We need the part that ties a cantilevered duct support to a post standing beside it. Take as datum the middle of four M6 screws, set in a rectangle 24 mm wide and 51 mm high. They clamp the support's upright to the back of your part.

The post's face touches the same back. It has two M6 fixings, level with the two screw rows. Their line may lie anywhere from 40 to 70 mm to the side of the datum, left on some sites and right on others. The four screws should also be able to shift 10 mm sideways together.

The support's bend can rise to 39.5 mm below the datum. The screws' length leaves 3.4 mm for your part.

The support brings 180 N downward and a twist of 19.4 N·m about the level line along your part. It lives in a dry, heated hall. We need 4,000 a year.

The part is a flat rectangle, 100 × 70 mm, laser cut from S355MC, tumbled and zinc plated. At 3 mm it is the thickest common sheet that the screws allow.

Two rows of two level slots, 51 mm apart, take the screws at one end and the fixings at the other. The pattern is symmetrical, so the plate turns end for end to suit a post on either side. Each slot is 45 mm long: 24 mm between screws, 6 mm of shank and 15 mm of shift. A fixing gets 39 mm. The 7 mm width is coarse clearance for M6.

Half the height is 35 mm, which clears the bend by 4.5 mm. The web between neighbouring slots is 3 mm, one sheet thickness.

Across the slots 56 mm of steel remains, so the twist gives a mean shear of 3 × 19,440 / (56 × 3²) = 116 MPa, against about 205 MPa at yield. The 6 mm strips outside the slots bend as well, and need a load test.

The model, in FreeCAD:

```python
"""Base plate.

The origin is the middle of the plate's back, not the brief's datum: the middle of
the four screws lies 24 mm from it along X, to either side, give or take 7.5 mm of shift.
"""

import FreeCAD as App
import Part
from FreeCAD import Vector

CORNER_R = 1
ROW_PITCH = 51
PLATE_L, PLATE_H, PLATE_T = 100, 70, 3
PLATE_SLOT_L, PLATE_SLOT_PITCH = 45, 48
PLATE_SLOT_W = 7  # ISO 273 coarse clearance for M6

plate = Part.makeBox(PLATE_L, PLATE_H, PLATE_T, Vector(-PLATE_L / 2, -PLATE_H / 2, 0))
upright = [e for e in plate.Edges if abs(e.tangentAt(e.FirstParameter).z) > 0.99]
plate = plate.makeFillet(CORNER_R, upright)

r = PLATE_SLOT_W / 2
x = PLATE_SLOT_L / 2 - r
outline = Part.Wire([
    Part.LineSegment(Vector(-x, -r, 0), Vector(x, -r, 0)).toShape(),
    Part.Arc(Vector(x, -r, 0), Vector(x + r, 0, 0), Vector(x, r, 0)).toShape(),
    Part.LineSegment(Vector(x, r, 0), Vector(-x, r, 0)).toShape(),
    Part.Arc(Vector(-x, r, 0), Vector(-x - r, 0, 0), Vector(-x, -r, 0)).toShape(),
])
slot = Part.Face(outline).extrude(Vector(0, 0, PLATE_T))

slots = [
    slot.translated(Vector(i * PLATE_SLOT_PITCH / 2, j * ROW_PITCH / 2, 0))
    for i in (-1, 1)
    for j in (-1, 1)
]

result = plate.cut(slots)
Part.show(result)
```
